A small aircraft is launched by a bungee. This part holds the bungee's ring under the belly and must let it fall off by itself once the aircraft overtakes it.

Datum: front end of the seat in the belly, x aft, z down.
- The seat is flat and 22 mm long, at the bottom of a slot in the skin that is 6.4 mm wide and leaves 0.2 mm of play at each end. Two M3 x 8 screws come through it from inside, 4 mm of nylon under their heads, at x = 9 and 18 mm.
- The belly's skin falls away from the seat's level: 0.7 mm below it at x = 0, 3.8 mm at x = 22, 5.3 mm at x = 34.
- The ring is of 4 mm wire. It pulls with up to 220 N, 207 N of it forward and 75 N down.
- Mud, wet grass, sun.
- Yearly number: 60.

The pull lies in one plane, so a flat hook is enough: laser-cut from 6 mm 6061-T6 plate and tumbled. The bare alloy stands the wet. The M3 threads go into its upper edge, and 6 mm leaves 1.5 mm of metal on either side of them.

The ring bears on the upright edge at x = 22 mm. From there a finger runs aft and slightly down. Between finger and belly the throat is 7.6 mm at its root and about 8.7 mm near its mouth, so 4 mm wire slides on easily and nothing catches it as it drops off aft.

The pull acts about 9 mm below the seat and tips the hook about its front end with 207 × 9 + 75 × 22 = 3,500 N mm. The rear screw then carries about 156 N, little for an M3 with 4 mm of thread engaged. The lower front corner is cut back at a slope.

The model, in CadQuery:

```python
"""Launch hook. Its seat in the belly takes the bungee's 220 N. The throat opens aft from 7.5 to 9, so that a ring of 4 mm wire goes on and drops off."""

import cadquery as cq

HOOK_T = 6
HOOK_SCREWS = (9, 18)
HOOK_TAP = (6, 7.5)
HOOK_OUTLINE = [(0, 0), (0, -5), (7, -15), (35, -17.5), (36, -15), (34, -14), (22, -11.5), (22, 0)]  # aft and up from its seat

part = cq.Workplane("XY").polyline(HOOK_OUTLINE).close().extrude(HOOK_T)

for d, depth in zip((3, 2.5), HOOK_TAP):
    part = part.cut(
        cq.Workplane("XZ", origin=(0, 0, HOOK_T / 2))
        .pushPoints([(x, 0) for x in HOOK_SCREWS])
        .circle(d / 2)
        .extrude(depth)
    )

result = part
```
